- A 40 mm rocker pin passes through the side plate of a load-moving skate. This part stops it from drifting out or turning, and must come off with hand tools when the pin is drawn.
- The pin stands 12 mm out of the side plate. Right at the plate's face it has a slot in its underside, 6.2 mm wide, whose flat floor lies 13 mm below the pin's axis.
- The side plate has two M8 threads, 60 mm apart, 30 mm below the pin's axis and centred on it.
- A cover of 1.5 mm sheet on the side plate leaves an opening 104 mm wide, from 50 mm below the axis to 26 mm above.
- Load: only the drift and twist that slow rocking of ±3° causes. The machine's weight passes through the pin into the side plate, not through this part.
- Indoors, near a floor with puddles. 60 a year.

With no weight on it, this can be a flat piece of S235, laser cut, tumbled to take off the burrs and zinc plated against the wet.

The slot sets the thickness: 6 mm plate in 6.2 mm. Hot-rolled 6 mm sheet can run 0.2 mm or more over its size, so it is measured before it is cut and may be 6.1 mm thick at most; the zinc adds about 0.02 mm. The top edge stops 0.2 mm short of the slot's floor when the screws stand in the middle of their holes. The 9 mm holes would let the plate sit 0.5 mm higher and touch the pin, so it is let down onto its screws before they are tightened, and then never carries the pin. It still reaches across a chord about 30 mm wide, which locks the pin lengthwise, and the pin's flat meets the straight edge if it tries to turn.

The plate is 90 x 30 mm with 4 mm corners, which leaves 15 mm of width outside each screw's centre and fits the cover's opening with 7 mm at each end. Two 9 mm holes take the M8 screws. To free the pin the plate must drop by 6.3 mm from where it rests on its screws, and the cover's edge leaves no more than that. So with the screws out, pin and plate are first drawn out together by 2 mm, past the cover, and the plate then drops away.

CAD program (build123d, mm):

```python
"""Keeper plate. y is upward from the floor, and the pin's axis lies at x = 0, y = PIVOT_Z; z = 0 is the middle of the plate's thickness."""

from build123d import *

SIDES = (-1, 1)  # left, right
CLEAR = {3: 3.4, 4: 4.5, 5: 5.5, 6: 6.6, 8: 9, 10: 11, 12: 13.5}  # ISO 273 medium clearance holes
PIVOT_Z = 124
PIN_D = 40
KEEPER_T, KEEPER_W, KEEPER_H, KEEPER_BITE, KEEPER_SCREWS, KEEPER_SCREW_Z = 6, 90, 30, 7, 60, 94
KEEPER_TOP = PIVOT_Z - PIN_D / 2 + KEEPER_BITE
CUT = Mode.SUBTRACT
KEEPER_HOLES = [(s * KEEPER_SCREWS / 2, KEEPER_SCREW_Z) for s in SIDES]

with BuildPart() as plate:
    with BuildSketch():
        with Locations((0, KEEPER_TOP - 0.2 - KEEPER_H / 2)):
            RectangleRounded(KEEPER_W, KEEPER_H, 4)
        with Locations(*KEEPER_HOLES):
            Circle(CLEAR[8] / 2, mode=CUT)
    extrude(amount=KEEPER_T / 2, both=True)

result = plate.part
```
